If the rope of a hand-wound antenna carriage breaks, this part must stop the fall. It hangs on the carriage behind the mast, and must let the carriage rise freely. Positions count from its pin's axis.

- Pin: 16 mm, level, held at both ends in side plates 130 apart.
- Mast: flat rear face 50 mm in front, 100 wide with R6 corners; its 4 mm wall is stiff only near the corners.
- Rubber linings 2 mm thick and 16 wide are glued on; friction 0.6.
- A plate's rear face lies 15 mm in front. Its slots run 25.5 to 44.5 mm to each side, from 47 below to 16 above.
- A 10 mm spring pushes from that plate, 28 mm above the pin.
- Released by one hand, once the carriage has been wound up a little, by a 12° swing that ends on the plate. A case below leaves 53 mm, its foot 30.
- The 3 mm rope runs up past the handle: its middle lies 18.5 mm behind the pin's axis, and 21 to 37 mm toward -x as the carriage travels.
- Falling load: 353 N. 20 a year.

The carriage's own weight should do the gripping, so I use an eccentric. Its face is an arc centred 12 mm below the pin. At 50 mm from the mast that wedges from a friction of 12 / 50 = 0.24, well under the rubber's 0.6. Holding 353 N presses it on the mast with 353 / 0.24 = 1.5 kN. Caught suddenly, the load counts about double, so I reckon with 2 × 353 / 0.24 = 2.9 kN.

Two cheeks, each 16 mm wide with outer faces at ±44 mm, press beside the mast's stiff corners and pass through the plate's slots. A 28 mm hub joins them over the full 88 mm, so the pin's pressure is even then only 2,900 / (16 × 88) = 2.1 MPa.

A horn 44 mm high takes the spring in a 6 mm deep pocket, and its top meets the plate after 12°. A handle 36 wide and 66 long points to the rear for the fingers.

Cheeks, hub, horn and handle make an awkward shape to mill. Sintered from PA12 powder, it is one tough piece without any tool.

The part in FreeCAD (millimetres):

```python
"""Catch. Its pin runs along x. Two cheeks carry the linings; the horn takes the spring, and the handle points to the rear."""

import math
import FreeCAD as App
import Part
from FreeCAD import Vector

SHEET = 2  # thickness of the linings
X = Vector(1, 0, 0)
Y = Vector(0, 1, 0)
MAST, MAST_R = 100, 6
SLEEVE = 65
SLEEVE_BACK_T = 20
SHOE_W = MAST - 2 * MAST_R
CATCH_R, CATCH_THROW, CATCH_ARC, CATCH_SWING = 50, 12, (172, 204), 12
CATCH_Y = MAST / 2 + CATCH_R
CATCH_PIN, CATCH_PLAY, CATCH_HUB, CATCH_CHEEK = 16, 0.5, 28, 16
CATCH_SQUEEZE = 0.2
CATCH_FACE_R = CATCH_R - SHEET + CATCH_SQUEEZE
HANDLE_W, HANDLE_L, HANDLE_T, HORN_H, HORN_T = 36, 66, 12, 44, 16
CATCH_REACH = CATCH_Y - SLEEVE - SLEEVE_BACK_T
HORN_Y = (HORN_H * math.sin(math.radians(CATCH_SWING)) - CATCH_REACH) / math.cos(math.radians(CATCH_SWING))  # the horn ends the swing on the plate's rear face
SPRING_Z, SPRING_SEAT, SPRING_HOLE = 28, 6, 10.5


def polar(r, angle):
    return Vector(0, r * math.cos(math.radians(angle)), r * math.sin(math.radians(angle)))


def catch_arc(r):
    """Start, middle and end of an arc about the eccentric's centre; the pin lies at the origin, and the mast toward -y."""
    return [Vector(0, 0, -CATCH_THROW) + polar(r, angle) for angle in (CATCH_ARC[0], sum(CATCH_ARC) / 2, CATCH_ARC[1])]


top, middle, bottom = catch_arc(CATCH_FACE_R)
arc = Part.Arc(top, middle, bottom).toShape()
lines = Part.makePolygon([bottom, polar(CATCH_HUB / 2 - 1, 290), polar(CATCH_HUB / 2 - 1, 110), top])
profile = Part.Face(Part.Wire([arc] + lines.Edges))
cheek = profile.extrude(X * CATCH_CHEEK)
left = cheek.translated(X * (-SHOE_W / 2))
right = cheek.translated(X * (SHOE_W / 2 - CATCH_CHEEK))

hub = Part.makeCylinder(CATCH_HUB / 2, SHOE_W, X * (-SHOE_W / 2), X)
horn = Part.makeBox(HANDLE_W, HORN_T, HORN_H, Vector(-HANDLE_W / 2, HORN_Y, 0))
handle = Part.makeBox(HANDLE_W, HANDLE_L - HANDLE_T / 2, HANDLE_T, Vector(-HANDLE_W / 2, 0, -HANDLE_T / 2))
handle_end = Part.makeCylinder(HANDLE_T / 2, HANDLE_W, Vector(-HANDLE_W / 2, HANDLE_L - HANDLE_T / 2, 0), X)
catch = hub.multiFuse([left, right, horn, handle, handle_end]).removeSplitter()

pin_hole = Part.makeCylinder((CATCH_PIN + CATCH_PLAY) / 2, SHOE_W + 2, X * (-SHOE_W / 2 - 1), X)
spring_seat = Part.makeCylinder(SPRING_HOLE / 2 + CATCH_PLAY, SPRING_SEAT, Vector(0, HORN_Y, SPRING_Z), Y)
catch = catch.cut(pin_hole).cut(spring_seat).removeSplitter()

result = catch
Part.show(result)
```
